This is the roof and main frame of a folding quadcopter; four arms hinge on it. Datum: centre of the top face, depths downward.

- Hinge lines: 30 out on all four sides, 6 deep. Each arm's knuckle is 31.6 long and turns on two 1.8 mm screw shoulders, with heads 19.7 from mid-side. Its flat back stops 28.3 out, bearing 4 to 5 above the hinge line.
- Hold-open magnets: one a side, 7 x 3 x 3.5 with a 5 x 3 stepped face, 28.2 out and 3.6 deep. They pull outward with 8 N. Two posts on the body below shut each one in, and two 0.8 motor wires pass between the posts, under the magnet, 5.8 deep.
- Circuit board: 38 square, upper face 7.7 deep, 1.4 mm screws at (±16.2, ±16.2), locating holes 1.6 at (-12.6, 17) and (-8, -17).
- Body below: meets at 7 deep, 1.4 mm screws at (22.3, ±16.3), (-22.3, 16.3) and (-16.3, -22.3), landing 7.5 deep.
- Button: 13.7 square, turned 45°, at (0, -11.5).

Worst load: 10 N upward on an arm, 58 from its hinge. We need 100,000 a year.

The arm load governs: 10 x 58 / 4.5 puts about 130 N on one stop, and about 65 N on each of its two pivots. At this volume I mould the cover in ABS, and I want a straight pull despite eight cross bores.

Each ear is 3.5 thick. A pocket from above forms the lower half of the 2.0 bore in the ear's middle. Arches from below form the upper half in its two walls, about 1 thick there. The mould halves shut on each other there, so no slides are needed. Ribs 1.3 thick tie the ears back to the screw bosses.

The magnets slide up into T-slots from below, and lips about 0.7 to 0.9 thick take their outward pull.

The top has a 0.9 floor with 2.2 wide ribs standing 1.4 above it, which stiffens it for little mass. One cell of that lattice is cut through for the button. Two pegs locate the board, and the screw bosses have 1.12 pilots.

CAD program (CadQuery, mm):

```python
"""Top cover. Its top face lies at z = 72, so a depth d in the brief is z = 72 - d here."""

import math
import cadquery as cq

CUBE = 72
WALL, THIN = 1, 0.9
DRAFT, PIN_DRAFT, SHUT_DRAFT = 1, 0.55, 3
FACE_HALF, FACE_R = 25, 2.5  # flat of each face
RIM_HALF, RIM_R = 28.5, 3  # foot of its bevel
RIM_H, LAND = 7, 1
SKIRT = 1.05  # bevel wall, measured level
NODE = 11.5  # lattice crossings from the middle, both ways
WINDOW_HALF = 2 * NODE
HINGE_X, HINGE_DROP = 30, 6
HINGE_Z = CUBE - HINGE_DROP
LEDGE_DROP = 1
BARREL_R = 1.7
STOP_X = HINGE_X - BARREL_R
STOP_RELIEF = 0.3
EAR_IN, EAR_OUT, EAR_R = 16, 19.5, 2
EAR_WALL = 0.8
EAR_POCKET = 2.4
EAR_RIB = 1.3
PIVOT_HOLE = 2
MAGNET_FACE = (5, 3)  # long and high; this magnet and one in the arm hold the arm level
MAGNET_THICK, MAGNET_FLANGE, MAGNET_STEP = 3.5, 7, 0.8  # behind its face the magnet is longer, and lies behind two lips
MAGNET_RISE, MAGNET_SUNK = 2.4, 0.1  # its middle above the hinge line; its face behind the stop, so that the pair never strikes
MAGNET_FOOT, MAGNET_TOP = MAGNET_RISE - MAGNET_FACE[1] / 2, MAGNET_RISE + MAGNET_FACE[1] / 2
GLUE_GAP = 0.06  # a side
TIP_R = 0.4
RIB, POCKET_DEEP = 2.2, 1.4
CEILING = CUBE - POCKET_DEEP - THIN
COVER_Z = CUBE - RIM_H
CELL_R = 2.5
BUTTON_AT = (0, -NODE)
PILOT = 1.12
CLEAR = 1.6
BOSS_D = 3.2
SIDE_SCREWS = [(sx * 22.3, sy * 16.3) for sx in (1, -1) for sy in (1, -1)]
COVER_SCREWS = [*SIDE_SCREWS[:3], SIDE_SCREWS[3][::-1]]  # one stands round the corner, so that the upper body goes on one way only
COVER_SEAT = 63.5  # where the screw heads bear in the body below
PCB = 0.8
FLIGHT_Z = 63.5
FLIGHT_TOP = FLIGHT_Z + PCB
FLIGHT_SCREWS = [(sx * 16.2, sy * 16.2) for sx in (1, -1) for sy in (1, -1)]
FLIGHT_KEYS = [(-12.6, 17), (-8, -17)]  # two pegs of the cover, which the board fits one way only


def tapered(*rows):
    """A solid through rounded squares (z, half width, corner radius)."""
    squares = [
        cq.Sketch().rect(2 * half, 2 * half).vertices().fillet(radius).moved(cq.Location((0, 0, z)))
        for z, half, radius in rows
    ]
    return cq.Workplane("XY").placeSketch(*squares).loft(ruled=True)


def slab(xs, ys, zs, draft=0):
    """A block that narrows by its draft from the first height to the second."""
    length, width = abs(xs[1] - xs[0]), abs(ys[1] - ys[0])
    less = 2 * abs(zs[1] - zs[0]) * math.tan(math.radians(draft))
    return (
        cq.Workplane("XY", origin=(sum(xs) / 2, sum(ys) / 2, zs[0]))
        .rect(length, width)
        .workplane(offset=zs[1] - zs[0])
        .rect(length - less, width - less)
        .loft(ruled=True)
    )


def pegs(places, d, zs, draft):
    """Round bosses or core pins, d across at the first height and narrowing to the second."""
    high = abs(zs[1] - zs[0])
    end_r = d / 2 - high * math.tan(math.radians(draft))
    up = cq.Vector(0, 0, 1 if zs[1] > zs[0] else -1)
    peg = cq.Solid.makeCone(d / 2, end_r, high, cq.Vector(0, 0, zs[0]), up)
    return cq.Workplane("XY").pushPoints(places).eachpoint(lambda loc: peg.moved(loc))


def both(half):
    return -half, half


def lattice_cells(bar):
    """The twelve openings between two diagonals and a diamond of bars."""
    cells = cq.Sketch().rect(2 * WINDOW_HALF, 2 * WINDOW_HALF)
    for slant in (45, -45):
        cells = cells.push([(0, -WINDOW_HALF), (0, 0), (0, WINDOW_HALF)]).rect(6 * WINDOW_HALF, bar, slant, mode="s")
    return cells.reset()


def magnet_slot(foot):
    """The T-slot that a hinge magnet slides up into: its stop face on x = 0, the magnet toward +x, the hinge line on z = 0."""
    lips = MAGNET_SUNK + MAGNET_STEP - 0.02
    return slab((-2, lips + 1), both(MAGNET_FACE[0] / 2 + 2 * GLUE_GAP), (foot, MAGNET_TOP), PIN_DRAFT).union(
        slab((lips - GLUE_GAP, MAGNET_SUNK + MAGNET_THICK + 2 * GLUE_GAP), both(MAGNET_FLANGE / 2 + 2 * GLUE_GAP), (foot, MAGNET_TOP), PIN_DRAFT)
    )


def cover_room():
    slope = (RIM_HALF - FACE_HALF) / (RIM_H - LAND)
    return tapered((COVER_Z - 1, RIM_HALF - SKIRT, RIM_R - WALL), (COVER_Z + LAND, RIM_HALF - SKIRT, RIM_R - WALL),
                   (CEILING, FACE_HALF + (CUBE - CEILING) * slope - SKIRT, FACE_R - WALL))


def hinge_ledge():
    """The ledge on +x with its two ears; its face leans back under the stop."""
    top, lean = CUBE - LEDGE_DROP, 0.08
    ledge = (
        cq.Workplane("XZ")
        .polyline([(FACE_HALF, COVER_Z), (HINGE_X, COVER_Z), (HINGE_X + EAR_R, HINGE_Z), (HINGE_X + EAR_R - lean, top), (FACE_HALF - 0.1, top)])
        .close()
        .extrude(EAR_OUT, both=True)
    )
    barrel = cq.Workplane("XZ").pushPoints([(HINGE_X, HINGE_Z)]).circle(EAR_R - 0.1).extrude(EAR_OUT, both=True)
    sides = (  # draft on the ears' outer sides
        cq.Workplane("YZ")
        .polyline([(-EAR_OUT - lean, HINGE_Z - EAR_R), (EAR_OUT + lean, HINGE_Z - EAR_R), (EAR_OUT, HINGE_Z), (EAR_OUT - lean, top), (lean - EAR_OUT, top), (-EAR_OUT, HINGE_Z)])
        .close()
        .extrude(CUBE)
    )
    gap = [  # the gap for the knuckle
        cq.Sketch().rect(4 * EAR_R, 2 * half).moved(cq.Location((face + 2 * EAR_R, 0, z)))
        for z, face, half in ((HINGE_Z - EAR_R, STOP_X - STOP_RELIEF - 0.07, EAR_IN + lean), (top - 1, STOP_X + 0.04, EAR_IN), (top + 1, STOP_X + 0.05, EAR_IN))
    ]
    return (
        ledge.union(barrel)
        .intersect(sides)
        .cut(cq.Workplane("XY").placeSketch(*gap).loft(ruled=True))
        .union(slab((STOP_X - MAGNET_THICK - 0.2 - WALL, FACE_HALF + 0.5), both(MAGNET_FLANGE / 2 + WALL + 0.15), (CEILING + 0.3, HINGE_Z + MAGNET_FOOT), PIN_DRAFT))  # behind the magnet
    )


def ear_middle(side):
    """The part of an ear between its two walls, which narrows downward where the mould's halves shut on each other."""
    return slab((HINGE_X - 3 * EAR_R, HINGE_X + 3 * EAR_R), (side * (EAR_IN + EAR_WALL), side * (EAR_OUT - EAR_WALL)), (CUBE - LEDGE_DROP, HINGE_Z - 2 * EAR_R), SHUT_DRAFT)


def ear_pocket(side):
    """The pocket in an ear, from above; its floor is the lower half of the pivot's bore"""
    foot, mouth = ([(HINGE_X + x, z) for x in both(wide / 2)] for wide, z in ((PIVOT_HOLE, HINGE_Z), (EAR_POCKET, CUBE - LEDGE_DROP)))
    return (
        cq.Workplane("XZ")
        .moveTo(*foot[0])
        .lineTo(*mouth[0])
        .lineTo(*mouth[1])
        .lineTo(*foot[1])
        .threePointArc((HINGE_X, HINGE_Z - PIVOT_HOLE / 2), foot[0])
        .close()
        .extrude(RIM_HALF, both=True)
        .intersect(ear_middle(side))
    )


def ear_arches(side):
    """A notch from below in each wall of an ear; their roofs are the upper half of the pivot's bore"""
    spring, mouth = ([(HINGE_X + x, z) for x in both(wide / 2)] for wide, z in ((PIVOT_HOLE, HINGE_Z), (PIVOT_HOLE + 0.1, HINGE_Z - 1.5 * EAR_R)))
    return (
        cq.Workplane("XZ", origin=(0, side * (EAR_IN + EAR_OUT) / 2, 0))
        .moveTo(*spring[0])
        .lineTo(*mouth[0])
        .lineTo(*mouth[1])
        .lineTo(*spring[1])
        .threePointArc((HINGE_X, HINGE_Z + PIVOT_HOLE / 2), spring[0])
        .close()
        .extrude((EAR_OUT - EAR_IN) / 2 + 0.5, both=True)
        .cut(ear_middle(side))
    )


def ledge_hollows():
    """What is cored out of the ledge on +x: its back, the magnet's slot, which the wires pass under, and the ears."""
    hollows = magnet_slot(-2).rotate((0, 0, 0), (0, 0, 1), 180).translate((STOP_X, 0, HINGE_Z))
    for side in (1, -1):
        hollows = (
            hollows.union(slab((WINDOW_HALF, STOP_X - STOP_RELIEF - THIN), (side * (MAGNET_FLANGE / 2 + WALL + 0.2), side * (EAR_OUT - WALL - 0.1)), (COVER_Z, CEILING), 0.6))
            .union(ear_pocket(side))
            .union(ear_arches(side))
        )
    return hollows


cover = tapered((COVER_Z, RIM_HALF, RIM_R), (COVER_Z + LAND, RIM_HALF, RIM_R), (CUBE, FACE_HALF, FACE_R)).cut(cover_room())

# the ledges take the place of the bevel
ledge_room = slab((WINDOW_HALF, HINGE_X), both(EAR_OUT - 0.5), (COVER_Z, CEILING))
ledge, hollows = hinge_ledge(), ledge_hollows()
for turn in (0, 90, 180, 270):
    axis = (0, 0, 0), (0, 0, 1)
    cover = cover.cut(ledge_room.rotate(*axis, turn)).union(ledge.rotate(*axis, turn)).cut(hollows.rotate(*axis, turn))
    for y in both(SIDE_SCREWS[0][1]):  # ribs tie the ears back to the screw bosses
        rib = slab((FLIGHT_SCREWS[0][0] + 0.8, STOP_X - WALL), (y - EAR_RIB / 2, y + EAR_RIB / 2), (CEILING + 0.2, COVER_Z + LAND / 2), PIN_DRAFT)
        cover = cover.union(rib.rotate(*axis, turn))


def at_window_edge(edge):
    return max(abs(edge.Center().x), abs(edge.Center().y)) > WINDOW_HALF - 0.1


# ribbed top: eleven pockets and the button's opening
pockets = (
    cq.Workplane("XY", origin=(0, 0, CUBE))
    .placeSketch(lattice_cells(RIB))
    .extrude(-POCKET_DEEP)
    .edges("|Z")
    .filter(lambda e: not at_window_edge(e))
    .fillet(CELL_R)
    .edges("|Z")
    .filter(at_window_edge)
    .fillet(TIP_R)
)
opening = pockets.solids(cq.selectors.NearestToPointSelector((*BUTTON_AT, CUBE))).translate((0, 0, -THIN))
cover = cover.cut(pockets).cut(opening)

for places, end in ((FLIGHT_SCREWS, FLIGHT_TOP), (COVER_SCREWS, COVER_SEAT + WALL)):
    cover = (
        cover.union(pegs(places, BOSS_D + 0.1, (CEILING, end), DRAFT))
        .cut(pegs(places, PILOT, (end, CEILING), PIN_DRAFT))
        .cut(pegs(places, PILOT + 0.5, (end, end + 0.3), 45))
    )
cover = cover.union(pegs(FLIGHT_KEYS, CLEAR, (CEILING, FLIGHT_Z - 0.5), DRAFT))

result = cover
```
